- Where: between the shin and the upper strap of an ankle exoskeleton.
- Job: spread the strap's backward pull so that the wearer can walk for a whole session.
- Datum: the leg's centre line at strap height; x forward, y across.
- Neighbour outside: a fabric strap 50 mm wide. Its inner face runs straight at y = ±54, bends round the front with radii of about 51 mm, and is foremost at x = 66. The pad can be sewn to it. A second strap, 25 mm wide and 1 mm thick, is sewn round its outside at mid-height and brings the pull from the frame; the program calls this one the shin strap.
- Neighbour inside: a clothed shin of varying shape.
- The calf muscle at the back must stay free to swell.
- Force: 185 N at rated torque, 250 N at peak, once a stride.
- Sweat and skin contact through clothing. 12 a year.

Comfort here depends on area. A pad 60 mm high stands 5 mm past each edge of the 50 mm strap, so no strap edge meets the leg. Across the front it is about 99 mm wide inside. Only the 50 mm under the strap carries load, since nothing backs the foam past its edges. At peak pull the mean pressure is then 250 N / (99 × 50 mm) = 51 kPa on the projected area. It is higher under the 25 mm strap that brings the pull: 101 kPa if the wide strap spread none of it.

I cut it as a flat foam strip, 5 mm thick and about 200 mm long. It needs no moulded shape, since a strip this thin takes the strap's curve when it is sewn in, and also follows different shins. A laser cuts the outline without a die, which suits twelve a year.

The strip goes round the front and ends on both sides at x = −5. The back stays open, so the calf can swell; foam there would carry none of the pull.

The model, in CadQuery:

```python
"""Shin pad."""

import math
import cadquery as cq

SIDE_Y = 60  # the middle of each ankle joint, foot strut and toe lug
TAPER = 10  # each shank strut closes in toward the heel
PLATE = 4  # carbon struts, sold within 0.2
WEBBING = 1
SLOT_U = (-11, 20)
SLOT_WIDTH = 4
SHIN_X = 15
SHIN_R = 53
CALF_X = -5
PAD_T, PAD_HEIGHT = 5, 60


def strap_y():
    """How far out the middle of the shin strap lies where it enters the rear slot."""
    cos, sin = math.cos(math.radians(TAPER)), math.sin(math.radians(TAPER))
    lie = (PLATE + WEBBING) / 2
    rear = SLOT_U[0] + SLOT_WIDTH / 2 - 1
    return SIDE_Y + rear * sin - lie * cos


def round_the_shin(inset):
    """A block with a rounded front that lies so far inside the shin strap's middle."""
    return (
        cq.Workplane("XY", origin=(CALF_X, 0, 0))
        .box(SHIN_X + SHIN_R - inset - CALF_X, 2 * (strap_y() - inset), PAD_HEIGHT, centered=(False, True, True))
        .edges("|Z and >X")
        .fillet(SHIN_R - inset)
    )


pad = round_the_shin(1.5 * WEBBING).cut(round_the_shin(1.5 * WEBBING + PAD_T))

result = pad
```
